Two steel channels stand side by side as the mast of a lifting machine, and a carriage runs between them. This part joins them across the back at two heights, to hold their spacing. A head plate at the top and a shelf near the foot carry most of the spreading load; allow 1 kN of pull along this part.

From the mast's middle, each channel offers a flat back face between 255 and 315 mm to the side. The carriage passes 8 mm in front of that plane, so nothing may project forward. At the lower height the part also carries a small switch distributor, held by two M4 × 10 screws through 3 mm ears. Their centres lie 130 and 270 mm to one side, at mid-height. Greenhouse air; four a year, all alike.

A flat bar does this job, since it only has to pull and to keep two faces in line. It is laser-cut from S235, which welds readily to the channels, and measures 610 × 80 × 8 mm. That laps each channel by 50 mm and stops 10 mm short of its outer edge, leaving a ledge for the fillet weld.

In plain pull, 1000 N over (80 − 4) × 8 mm is under 2 MPa, so load doesn't set the thickness. The screws do: they enter 7 mm, and one of them sits over a channel's face. With 8 mm of plate its tip neither touches the channel nor shows in the carriage's path. Both pieces get the two M4 threads, so either fits at either height.

The part in build123d (millimetres):

```python
"""Mast tie."""

from build123d import *

MAST_Y = 315
MAST_TIE_T = 8
DISTRIBUTOR_Y = 200
SPLITTER_EARS = 140
UP = (0, 0, 1)
BASED = (Align.CENTER, Align.CENTER, Align.MIN)


def rectangle(u0, u1, v0, v1):
    return [(u0, v0), (u1, v0), (u1, v1), (u0, v1)]


def centred(w, h):
    return rectangle(-w / 2, w / 2, -h / 2, h / 2)


def outline(corners, r=0, plane=Plane.XY):
    with BuildSketch(plane, mode=Mode.PRIVATE) as sketch:
        with BuildLine():
            Polyline(*corners, close=True)
        make_face()
        if r:
            fillet(sketch.vertices(), r)
    return sketch.sketch


def drill(points, way, d, depth):
    """Holes of diameter d, from each point along way."""
    with Locations([Location(Plane(p, z_dir=way)) for p in points]):
        Cylinder(d / 2, depth, align=BASED, mode=Mode.SUBTRACT)


corners = centred(2 * MAST_Y - 20, 80)
t = MAST_TIE_T
holes = {4: [(DISTRIBUTOR_Y + s * SPLITTER_EARS / 2, 0) for s in (-1, 1)]}
r = 3
windows = ()

with BuildPart() as piece:
    extrude(outline(corners, r), t, dir=UP)
    for window in windows:
        extrude(outline(window, 10), t, dir=UP, mode=Mode.SUBTRACT)
    for d, centres in (holes or {}).items():
        drill([(*c, 0) for c in centres], UP, d, t)

result = piece.part
```
